The tether of an underwater vehicle may snatch with 1,000 N straight aft. Design the part that passes this pull into the deck.

The deck is a 15 mm HDPE plate. Along x, measured aft, it ends at 290. It is solid from x 225 to there, for 45 mm to each side of the centre line. A stem stands on top of it as far aft as x 232. A frame touches the deck's underside between x 272 and 288, so nothing may hang down there, but the deck may be recessed from below by up to 5 mm.

The tether's grip ends in a D shackle with a 6 mm pin, which goes in from below behind the deck's tail. Nothing may reach beyond x 306, where the side plates end. The pull can slant by 18° up or down, which adds 309 N across the deck. Salt water, always wet. 60 a year.

The pull should run as near as possible to the deck's own plane, since any lever bends soft plastic. A flat plate in a recess does that. I cut it by laser from 4 mm 316, which resists salt water, then tumble and passivate it.

It is 78 mm long and 60 wide. The nose, 9 mm in radius about the pin hole at x 297, ends at 306. The 7 mm hole leaves 5.5 mm of steel: 1,000 / (2 x 5.5 x 4) = 23 MPa against tearing out.

Four 6.6 mm holes for M6 bolts lie at x 238 and 262, 20 mm to each side. Each bolt passes 250 N into the deck, and the rear pair keeps clear of the frame below.

With a slanted pull, 309 N acts 35 mm behind the rear bolts. That is 10,800 N mm on 125 mm³ between the holes, or 87 MPa, against a yield of about 205. Corners of 6 mm let the plate drop into a routed recess.

CAD program (build123d, mm):

```python
"""Tether eye."""

import math
from build123d import *

CLEAR = {2: 2.4, 3: 3.4, 4: 4.5, 5: 5.5, 6: 6.6, 10: 11}  # clearance holes
SIDES = (-1, 1)  # port, starboard
EYE_X, EYE_HOLE_D, EYE_R, EYE_FLANK = 297, 7, 9, 60  # its nose stands out at the stern, and takes the pin of the tether grip's 6 mm D shackle
EYE_ROOT_X, EYE_HALF, EYE_T, EYE_CORNER = 228, 30, 4, 6
EYE_BOLT_D = 6
EYE_BOLTS_X = (238, 262)
EYE_BOLT_Y = 20
EYE_FEET = [(x, side * EYE_BOLT_Y) for x in EYE_BOLTS_X for side in SIDES]


def rounded(corners):
    """A polygon through (x, y, radius)."""
    with BuildSketch() as sketch:
        with BuildLine():
            Polyline(*[c[:2] for c in corners], close=True)
        make_face()
        for x, y, r in corners:
            if r:
                fillet(sketch.vertices().sort_by_distance((x, y, 0))[0], r)
    face = sketch.face()
    return face if face.normal_at().Z > 0 else -face


def eye_sketch():
    flank = math.radians(EYE_FLANK)
    point = EYE_X + EYE_R / math.sin(flank)
    half = [(point - EYE_HALF / math.tan(flank), EYE_HALF, EYE_CORNER), (EYE_ROOT_X, EYE_HALF, EYE_CORNER)]
    with BuildSketch() as sketch:
        add(rounded([(point, 0, EYE_R)] + half + [(x, -y, r) for x, y, r in half[::-1]]))
        with Locations((EYE_X, 0)):
            Circle(EYE_HOLE_D / 2, mode=Mode.SUBTRACT)
        with Locations(*EYE_FEET):
            Circle(CLEAR[EYE_BOLT_D] / 2, mode=Mode.SUBTRACT)
    return sketch.sketch


with BuildPart() as plate:
    extrude(eye_sketch(), EYE_T)

result = plate.part
```
